A 13 W radio-frequency driver module sits on the chassis of a vehicle transmitter, and its cap needs an earthed screen across the middle. Datum: the outer face of the module's flange, at its centre. The flange is 66 x 17 mm and 2.3 mm thick. Two M3 screws, 30 mm either side of the centre, clamp it to the chassis, with heads 5.6 mm across. The cap is 51 mm long and 21 mm wide, and rises 7.6 mm. The four leads come out of one long side. A metal lid lies 12.6 mm above the datum. The flange carries the module's heat, so nothing may weaken its clamping. Expect vehicle vibration. 10,000 a year, please.

The module's own two screws already reach the chassis, so they can hold and earth the screen with no extra parts. Only a thin, hard foot may lie under their heads, or the clamping would relax. I use 0.3 mild steel, tinned.

The screen is a strap, 16 wide, bent into a hat over the cap's length. Its walls stand 0.35 clear of the cap's ends and its top 0.3 above it, so it never presses on the cap. The whole is 8.2 high, well below the lid. The long sides stay open, and the leads pass there without touching.

The feet end with the flange, 33 from the centre. The walls are 26 out, which leaves the screw heads about 0.5 clear of the bend. Holes are 3.2. A progressive die pierces and bends it.

The model, in CadQuery:

```python
"""Module shield."""

import cadquery as cq

SCREW_HOLE = 3.2
MODULE_SCREW = 30
TIN = 0.3
WALL = 26
HIGH = 8.2
FOOT = 33
LONG = 16
BEND = 0.5


def hat(t, wall, high, foot):
    half = [
        (wall - t / 2, high - t),
        (wall - t / 2, 0),
        (foot, 0),
        (foot, t),
        (wall + t / 2, t),
        (wall + t / 2, high),
    ]
    return half + [(-y, z) for y, z in half[::-1]]


def bends(*heights):
    """Picks the bend edges at the given heights, leaving out the ends of the feet."""

    def picked(edge):
        c = edge.Center()
        return abs(c.y) < FOOT - TIN and any(abs(c.z - z) < 0.01 for z in heights)

    return picked


shield = cq.Workplane("YZ").polyline(hat(TIN, WALL, HIGH, FOOT)).close().extrude(LONG / 2, both=True)

# inside, then outside of the bends
shield = shield.edges("|X").filter(bends(TIN, HIGH - TIN)).fillet(BEND)
shield = shield.edges("|X").filter(bends(0, HIGH)).fillet(BEND + TIN)

screws = (
    cq.Workplane("XY", origin=(0, 0, -1))
    .pushPoints([(0, -MODULE_SCREW), (0, MODULE_SCREW)])
    .circle(SCREW_HOLE / 2)
    .extrude(2)
)

result = shield.cut(screws)
```
